Filler wire of 1.6 mm must arrive exactly at a laser's welding spot, close beside the nozzle. This piece leads it there from a holder on the head. The spot is the datum, with the beam vertical above it.

- Holder: an upright 8.1 mm socket, 53.9 mm from the beam, from 143.5 to 165.5 mm above the spot.
- To aim the wire, the holder slides 3 mm each way from there, up and down and sideways.
- An M4 set screw meets the piece 154.5 mm up, from the side away from the beam, and must also stop it turning.
- Nozzle: 12 mm tube round the beam, ending 11.5 mm above the spot.
- Wire enters from above and should leave straight, 30 to 40° from the beam.
- At most 20 mm of wire may be unsupported.
- Heat, spatter and constant rubbing; a wear part.
- 300 a year for new machines.

One bent tube does the job. Thick-walled 42CrMo4, 8 mm outside with a 2 mm bore, resists rubbing and knocks, and leaves the wire 0.4 mm of play.

The bend is 35° at a radius of 190 mm. It strains the wire by 0.8 / 190 = 0.42 %, about what hard-drawn steel wire takes elastically, so the wire leaves nearly straight. A tighter bend would give it a curl. A straight end of 16 mm then aims it.

The tip stops 18 mm from the spot. There the tube's edge is 7.0 mm from the beam, 1 mm clear of the nozzle. At 16 mm it would be 5.9 mm and touch.

The upright shank fills the 22 mm socket. A flat 6 mm long and 0.8 mm deep, milled square to the bend's plane, lets the set screw fix the direction. The upper mouth is countersunk to 4.1 mm, so new wire finds its way in.

CAD program (FreeCAD, mm):

```python
"""Wire guide. The beam runs down the z axis, and the spot lies on it at z = FOCUS_Z, which is -511.5."""

import math
import FreeCAD as App
import Part
from FreeCAD import Vector


def polar(r, angle):
    return r * math.cos(math.radians(angle)), r * math.sin(math.radians(angle))


LENS_CELL = (40, 20)
HEAD_Z = {"collimator": 75, "scanner": 25, "focus": -125, "nozzle": -185, "air knife": -262, "holder": -322, "tube": -372, "tip": -500}  # top of each
FOCUS_F = 375
PRINCIPAL = LENS_CELL[1] / 2 + 1.5
FOCUS_Z = HEAD_Z["focus"] - PRINCIPAL - FOCUS_F
GUIDE_TUBE, GUIDE_ANGLE, GUIDE_BEND, GUIDE_TIP, STICK_OUT = (8, 3), 35, 190, 16, 18
GUIDE_R = GUIDE_BEND - polar(GUIDE_BEND, GUIDE_ANGLE)[0] + polar(GUIDE_TIP + STICK_OUT, GUIDE_ANGLE)[1]
GUIDE_Z = (-368, -326)
GUIDE_SOCKET = 22
GUIDE_FLAT = 3.2
FLAT_L = 6
GUIDE_SET_SCREW_Z = GUIDE_Z[0] + GUIDE_SOCKET / 2


def guide_run():
    """Where the wire guide starts, and where its bend begins so that its tip aims at the focus."""
    return GUIDE_Z[0] + GUIDE_SOCKET, FOCUS_Z + polar(GUIDE_TIP + STICK_OUT, GUIDE_ANGLE)[0] + polar(GUIDE_BEND, GUIDE_ANGLE)[1]


def bent_rod(r):
    """A round rod along the guide's centre line: shank, bend and tip."""
    z0, z1 = guide_run()
    down = Vector(0, 0, -1)
    shank = Part.makeCylinder(r, z0 - z1, Vector(GUIDE_R, 0, z0), down)

    centre = Vector(GUIDE_R - GUIDE_BEND, 0, z1)
    section = Part.Face(Part.Wire(Part.makeCircle(r, Vector(GUIDE_R, 0, z1), down)))
    bend = section.revolve(centre, Vector(0, 1, 0), GUIDE_ANGLE)

    dx, dz = polar(GUIDE_BEND, GUIDE_ANGLE)
    along, across = polar(1, GUIDE_ANGLE)
    tip = Part.makeCylinder(r, GUIDE_TIP, centre + Vector(dx, 0, -dz), Vector(-across, 0, -along))
    return shank.multiFuse([bend, tip]).removeSplitter()


d, wall = GUIDE_TUBE
guide = bent_rod(d / 2).cut(bent_rod(d / 2 - wall))

# the set screw clocks the guide by its flat
flat = Part.makeBox(2, d, FLAT_L, Vector(GUIDE_R + GUIDE_FLAT, -d / 2, GUIDE_SET_SCREW_Z - FLAT_L / 2))
guide = guide.cut(flat)

# entry cone
bore = d - 2 * wall
lead = 0.53 * bore
entry_cone = Part.makeCone(bore / 2, bore / 2 + lead, lead, Vector(GUIDE_R, 0, guide_run()[0] - lead))
guide = guide.cut(entry_cone).removeSplitter()

result = guide
Part.show(result)
```
